- Drives a 90-tooth acetal gear, module 1, 20° pressure angle, at 5:1 from a stepper motor. The centre distance is 54.15 mm.
- The same part must serve two places. Distances are from the motor's face:
  - gear from 6 to 12 mm, shaft 22 mm long;
  - gear from 13.5 to 19 mm, shaft 20 mm long.
- Shaft: 5 mm, with a flat that leaves 4.5 mm, over its last 15 mm. A round pilot 2 mm high surrounds it at the face.
- Motor torque: up to 0.26 N m, in both directions, with frequent reversals.
- Runs dry, indoors.
- 6,000 a year.

At 5:1 against 90 teeth this needs 18. It is turned from free-cutting brass bar and hobbed; brass runs well dry against acetal. The motor's 0.26 N m makes 0.26 / 0.009 = 29 N at the pitch circle. On 5.5 mm of shared face that is about 17 MPa at the tooth root, so strength is no issue.

The toothed part is 6.5 mm wide, a little more than either gear. A 12 mm hub doubles the length to 13 mm. It lies below the tooth roots, at 15.5 mm, so the hob can run out over it. The pinion goes on either way round: hub outward where the gear is near the motor, hub inward where it is far. In both places the M3 set screw meets the flat. A 4 mm screw ends flush with the hub, because the flat lies 2 mm from the axis and the hub's radius is 6.

The model, in build123d:

```python
"""Pinion. z = 0 is its toothed end, not the motor's face; the hub lies above the teeth, and the set screw along +x."""

import math
from build123d import *

X = Vector(1, 0, 0)
MODULE = 1
PRESSURE_ANGLE = 20
BACKLASH = 0.1
MOTOR_SHAFT = 5
PINION_W, PINION_HUB = 6.5, 12
PINION_TEETH = 18


def polar(r, angle, centre=(0, 0)):
    return centre[0] + r * math.cos(math.radians(angle)), centre[1] + r * math.sin(math.radians(angle))


def figure(steps):
    """A flat face through points; a pair of points is an arc through the first to the second."""
    here, edges = Vector(steps[0]), []
    for step in [*steps[1:], steps[0]]:
        arc = isinstance(step[0], tuple)
        there = Vector(step[1] if arc else step)
        if (there - here).length > 1e-6:
            edges.append(Edge.make_three_point_arc(here, Vector(step[0]), there) if arc else Edge.make_line(here, there))
        here = there
    face = Face(Wire(edges))
    return face if face.normal_at().Z > 0 else -face


def turned(profile, plane=Plane.XY):
    """A profile of radius and height, revolved about the plane's normal."""
    return plane.location * Solid.revolve(Plane.XZ * figure(profile), 360, Axis.Z)


def rod(at, way, d, length):
    return Solid.make_cylinder(d / 2, length, Plane(at, z_dir=way))


def gear(teeth, count=None, rim=0):
    """Involute teeth with one on +x: a whole gear, or a sector of so many teeth on a rim of that inner radius."""
    pitch = teeth * MODULE / 2
    base, root, tip = pitch * math.cos(math.radians(PRESSURE_ANGLE)), pitch - 1.25 * MODULE, pitch + MODULE
    start, steps = max(base, root), []
    mid = (2 * start + tip) / 3

    def involute(r):
        return math.tan(a := math.acos(base / max(r, base))) - a

    def flank(r, angle, side):
        return polar(r, angle + side * math.degrees((math.pi * MODULE / 2 - BACKLASH) / (2 * pitch) + involute(pitch) - involute(r)))

    for k in range(count or teeth):
        a = (k - (count or 0) // 2) * 360 / teeth
        steps += [flank(root, a, -1), flank(start, a, -1), (flank(mid, a, -1), flank(tip, a, -1)), flank(tip, a, 1), (flank(mid, a, 1), flank(start, a, 1)), flank(root, a, 1)]
    if count:
        end = count * 180 / teeth
        steps += [polar(root, end), polar(rim, end), (polar(rim, 0), polar(rim, -end)), polar(root, -end)]
    return figure(steps)


teeth = PINION_TEETH

with BuildPart() as part:
    extrude(gear(teeth), amount=PINION_W)
    add(turned([(0, PINION_W), (PINION_HUB / 2, PINION_W), (PINION_HUB / 2, 2 * PINION_W - 0.4), (PINION_HUB / 2 - 0.4, 2 * PINION_W), (0, 2 * PINION_W)]))
    r = MOTOR_SHAFT / 2 + 0.01
    add(turned([(0, 0), (r + 0.3, 0), (r, 0.3), (r, 2 * PINION_W - 0.3), (r + 0.3, 2 * PINION_W), (0, 2 * PINION_W)]), mode=Mode.SUBTRACT)
    add(rod((0, 0, 1.5 * PINION_W), X, 3, PINION_HUB), mode=Mode.SUBTRACT)

result = part.part
```
